On each side of a hinged lid, an arm connects the lid to a gas spring and also carries the soft peg that ends the lid's opening. With the hinge axis as origin, x into the machine and y up along the hinge leaf, the arm stands on a steel pad whose face is at x = 21.2, from y = 8 to 36. The spring's M6 ball stud belongs at (62.1, 36.6), on the inner side, and the peg's M8 screw at (34.8, −88.4), on the outer side. With the lid shut, a frame lies 105 below the axis. The spring brings up to 230 N. Someone leaning on the open lid with 100 N, 570 mm from the hinge, presses the 95 mm peg radius with 600 N, perhaps on one side only. Two per machine make 240 a year.

Both attachment points lie in one plane, so a flat plate on edge does the job: 8 mm S235, laser-cut, with an M6 and an M8 thread tapped straight into it. It is welded to the pad and zinc plated.

The rear edge is straight at x = 21.2, to stand on the pad. The front edge slopes, so the arm is 26 mm wide at the peg and 53 at the spring. It ends 12 mm beyond each hole's centre in height, which keeps its foot just above the frame.

The peg load decides the strength. At the pad's lower edge the lever is 96 mm and the arm is 47 mm wide: 600 × 96 = 58 N m over 2,945 mm³, about 20 MPa. The spring's 230 N is minor beside it. The weld is the weakest place, since the arm meets the pad over only 28 mm. From the weld's middle the lever is 110 mm: 600 × 110 = 66 N m on two fillets of 3 mm throat, full size over the whole 28 mm, with 784 mm³ between them. That is about 84 MPa, where such a weld in S235 may carry some 200.

Corners are rounded to 5 and 10 mm, and the plate is tumbled before tapping to blunt its cut edges, since hands reach in here.

The part in build123d (millimetres):

```python
"""Strut arm. Stands on a lid pad, and carries a gas spring's ball stud and a stop peg"""

import math
from build123d import *

SHEET = 2
TOWER_X = 620
COLLAR_TOP = 975
LID_T = 3.2
LID_DRAFT = 1.5
HINGE_T = 6
HINGE_AT = (TOWER_X - SHEET - HINGE_T, COLLAR_TOP)
LID_PAD_T = 8
PEG_AT = (95, -70)
LINER_T = 4
STRUT_ENDS = [(675, 1010), (780, 890)]
STRUT_LUG_T = 8
UP = (0, 0, 1)
DOWN = (0, 0, -1)
BASE = (Align.CENTER, Align.CENTER, Align.MIN)
CUT = Mode.SUBTRACT


def polar(radius, angle, about=(0, 0)):
    return about[0] + radius * math.cos(math.radians(angle)), about[1] + radius * math.sin(math.radians(angle))


def boss(d, points, length, way=UP, mode=Mode.ADD):
    with Locations(*[Plane(p, z_dir=way).location for p in points]):
        Cylinder(d / 2, length, align=BASE, mode=mode)


def drill(d, points, depth, way=DOWN):
    boss(d, points, depth, way, CUT)


def rounded(points):
    """An outline from corners (x, y, radius)."""
    with BuildSketch() as outline:
        Polygon(*[p[:2] for p in points], align=None)
        for x, y, radius in points:
            if radius:
                fillet(outline.vertices().sort_by_distance((x, y, 0))[0], radius)
    face = outline.sketch.face()
    return face if face.normal_at().Z > 0 else -face


LID_HINGE = Pos(HINGE_AT[0], 0, HINGE_AT[1]) * Rot(0, LID_DRAFT, 0)  # the upper leaves lie on the lid's drafted wall
PAD_X = HINGE_T + LID_T + LINER_T
PEG_PLACE = polar(*PEG_AT, HINGE_AT)

(x, _, y), (peg_x, _, peg_y) = ((LID_HINGE.inverse() * Pos(x, 0, z)).position for x, z in (STRUT_ENDS[0], PEG_PLACE))
root = PAD_X + LID_PAD_T
with BuildPart() as arm:
    extrude(rounded([(root, peg_y - 12, 10), (peg_x + 10, peg_y - 12, 10), (x + 15, y + 12, 10), (root, y + 12, 5)]), STRUT_LUG_T)
    drill(6, [(x, y, STRUT_LUG_T)], STRUT_LUG_T)
    drill(8, [(peg_x, peg_y, STRUT_LUG_T)], STRUT_LUG_T)

result = arm.part
```
